A handwheel turns the worm that tilts a welding positioner's head, and this shaft, 300 a year, joins the two. Distances run from the worm's middle: 20 mm bushes span 46.5 to 73 mm on both sides; the worm between them has a 20 mm bore and a 6 mm cross hole at 34.5 mm; and the handwheel's hub, 36 mm long, with an 18 mm bore and a 6 mm keyway, begins at 165 mm. Worm and thrust bearings are already in place when the shaft goes in from the handwheel's side; in use the thrust bypasses it, but the sector's teeth push the worm sideways with 1.8 kN and tip it with 100 N m, and the hand turns with up to 150 N at 145 mm radius.

The shaft must slide through bush, worm and second bush in one go, so it keeps a single diameter of 19.95 mm from its lower end to the handwheel. The lower end is flush with its bush.

Midway between the bushes, 118 mm apart, 1.8 kN × 118 mm / 4 + 100 N m / 2 = 103 N m. Over 0.78 cm³ that is about 130 MPa, if the worm doesn't help to stiffen the shaft. C45 has a good margin there. It is turned, then drilled and milled.

A 6 mm cross hole takes the pin that drives the worm. At 165 mm the shaft steps down to 17.98 mm, and the wheel's hub rests on that shoulder. The stub is 35.5 mm long, 0.5 mm shorter than the hub, so an M6 screw and washer in its end clamp the hub and not the shaft. A keyway, 28 mm long and 3.5 mm deep, carries the hand's torque.

The model, in FreeCAD:

```python
"""Worm shaft."""

from math import radians, tan
import FreeCAD as App
import Part
from FreeCAD import Vector

PITCH = {3: 0.5, 4: 0.7, 5: 0.8, 6: 1, 8: 1.25, 10: 1.5, 12: 1.75}
KEY_W = 6
KEY_L = 28
KEY_SINK = 3.5
RUN_PLAY = 0.05
END_THREAD_L = 16
WORM_PIN_AT = 34.5
WORM_PIN_D = 6
SHAFT_D = 20
SHAFT_FLANGE_T = 1.5
BLOCK_AT = 59
BLOCK_T = 25
WHEEL_BORE = 18
WHEEL_HUB_L = 36
WHEEL_AT = 165
WHEEL_SCREW = 6
SHAFT_FROM, SHAFT_TO, CENTRE_D = -BLOCK_AT - BLOCK_T / 2 - SHAFT_FLANGE_T, WHEEL_AT + WHEEL_HUB_L - 0.5, 4


def core_d(d):
    return round(d - PITCH[d] + 0.01, 1)


def tap(shape, z, d, depth):
    """Blind threads, with the core hole three pitches deeper."""
    down = Vector(0, 0, -1)
    thread = Part.makeCylinder(d / 2, depth, Vector(0, 0, z), down)
    core = Part.makeCylinder(core_d(d) / 2, depth + 3 * PITCH[d], Vector(0, 0, z), down)
    return shape.cut(thread).cut(core)


def rims(shape, d, *heights):
    """The circular edges of diameter d about z at these heights."""
    return [e for e in shape.Edges
            if isinstance(e.Curve, Part.Circle) and abs(e.Curve.Radius - d / 2) < 1e-3
            and any(abs(e.Curve.Center.z - z) < 1e-3 for z in heights)]


def key_outline(r, z):
    """On the floor of the keyway in a shaft of that radius."""
    x, w = r - KEY_SINK, KEY_W / 2
    low, high = z - KEY_L / 2 + w, z + KEY_L / 2 - w
    a, b = Vector(x, w, low), Vector(x, w, high)
    c, d = Vector(x, -w, high), Vector(x, -w, low)
    return Part.Face(Part.Wire([
        Part.LineSegment(a, b).toShape(),
        Part.Arc(b, Vector(x, 0, high + w), c).toShape(),
        Part.LineSegment(c, d).toShape(),
        Part.Arc(d, Vector(x, 0, low - w), a).toShape(),
    ]))


journal, stub = SHAFT_D - RUN_PLAY, WHEEL_BORE - 0.02
shaft = Part.makeCylinder(journal / 2, WHEEL_AT - SHAFT_FROM, Vector(0, 0, SHAFT_FROM))
shaft = shaft.fuse(Part.makeCylinder(stub / 2, SHAFT_TO - WHEEL_AT, Vector(0, 0, WHEEL_AT))).removeSplitter()
shaft = shaft.makeChamfer(1, rims(shaft, journal, SHAFT_FROM) + rims(shaft, stub, SHAFT_TO))
shaft = shaft.cut(Part.makeCone(CENTRE_D / 2, 0, CENTRE_D / 2 / tan(radians(30)), Vector(0, 0, SHAFT_FROM)))
shaft = shaft.cut(Part.makeCylinder(WORM_PIN_D / 2, 2 * SHAFT_D, Vector(-SHAFT_D, 0, WORM_PIN_AT), Vector(1, 0, 0)))
shaft = shaft.cut(key_outline(WHEEL_BORE / 2, WHEEL_AT + WHEEL_HUB_L / 2).extrude(Vector(KEY_W, 0, 0)))
shaft = tap(shaft, SHAFT_TO, WHEEL_SCREW, END_THREAD_L)

result = shaft
Part.show(result)
```
